A robot's wheel drive hangs on a pair of these, one at each end of its motor bracket, and swings so that the wheel can follow a dip. All positions run outward and upward from the hinge axis.
- Hinge: a 6 mm pin in a flanged polymer bush, 8 mm outside, with 5 mm of length below its 12 mm flange.
- Motor bracket, 79 to 98 mm out: M4 threads at (92, -2) and (84, 18), 3 mm dowels at (84, -2) and (92, 18).
- A chassis plate's top lies 10 mm below the hinge and ends 37 mm out. The part must meet that edge when the wheel, 112 mm out, has dropped 6 mm.
- Load, from the wheel's drive force of 32 N: 65 N along the part, either way, and the 32 N itself across it, at the hinge.
- Dry indoor use; 80 a year.

Everything this part touches lies in one plane, so it is a flat plate: 5 mm 6061-T6, laser-cut, with the bush and dowel holes drilled and reamed afterwards. The 5 mm gives the bush its full seat.

The lower edge runs straight, 8 mm below the hinge. At rest it clears the chassis plate by 2 mm. After 3.1 degrees it meets the plate's edge, which is 6 mm at the wheel. The outline is therefore the lower stop, and no extra piece is needed.

From a 16 mm high eye the plate deepens to 32 mm at the bracket, where two screws and two dowels stand at the corners of an 8 x 20 mm rectangle. The dowel holes are 3.1 mm, a slip fit, so the plate comes off again.

Stress is slight: beside the bush 8 x 5 = 40 mm² carries 65 N, or 1.6 MPa. One plate of the pair takes the whole 32 N across it, through its bush's flange, and bends most at the bracket's edge, 79 mm from the hinge: 32 x 79 / (32 x 5² / 6) = 19 MPa, where 6061-T6 yields at 240 MPa. Both mouths of the bush hole are chamfered, so the same piece serves either side.

CAD program (CadQuery, mm):

```python
"""Swing link. From the hinge outward. Its lower edge is the wheel's lower stop."""

import cadquery as cq

WHEEL_D = 80
M4_CLEAR = 4.5
MOTOR_FACE_Y = 92
BRACKET_T = 19
BRACKET_SHOULDER = 19
BRACKET_SCREWS, BRACKET_DOWELS = [(-6, 13), (14, 5)], [(-6, 5), (14, 13)]  # up and outward from the bracket's origin, in both its ends
DOWEL_SLIP = 3.1
HINGE_Y = 13
HINGE_Z = 36
BUSH_D = 8
LINK_T, LINK_EYE, LINK_R = 5, 8, 4
LINK_AXLE = (MOTOR_FACE_Y - HINGE_Y, WHEEL_D / 2 - HINGE_Z)  # the bracket's origin, from the hinge
LINK_L, LINK_TOP = LINK_AXLE[0] + BRACKET_T, LINK_AXLE[1] + BRACKET_SHOULDER + 1
LINK_SCREWS, LINK_DOWELS = ([(LINK_AXLE[0] + z, LINK_AXLE[1] + y) for y, z in places] for places in (BRACKET_SCREWS, BRACKET_DOWELS))

link = (
    cq.Workplane("XY")
    .polyline([(-LINK_EYE, -LINK_EYE), (LINK_L, -LINK_EYE), (LINK_L, LINK_TOP), (LINK_AXLE[0], LINK_TOP), (-LINK_EYE, LINK_EYE)])
    .close()
    .extrude(LINK_T)
    .edges("|Z")
    .fillet(LINK_R)
)
for side in (">Z", "<Z"):
    link = link.faces(side).workplane(origin=(0, 0, 0)).cskHole(BUSH_D, BUSH_D + 0.8, 90)  # H7, for the bush
for d, places in ((M4_CLEAR, LINK_SCREWS), (DOWEL_SLIP, LINK_DOWELS)):
    link = link.faces(">Z").workplane(origin=(0, 0, 0)).pushPoints(places).hole(d)

result = link
```
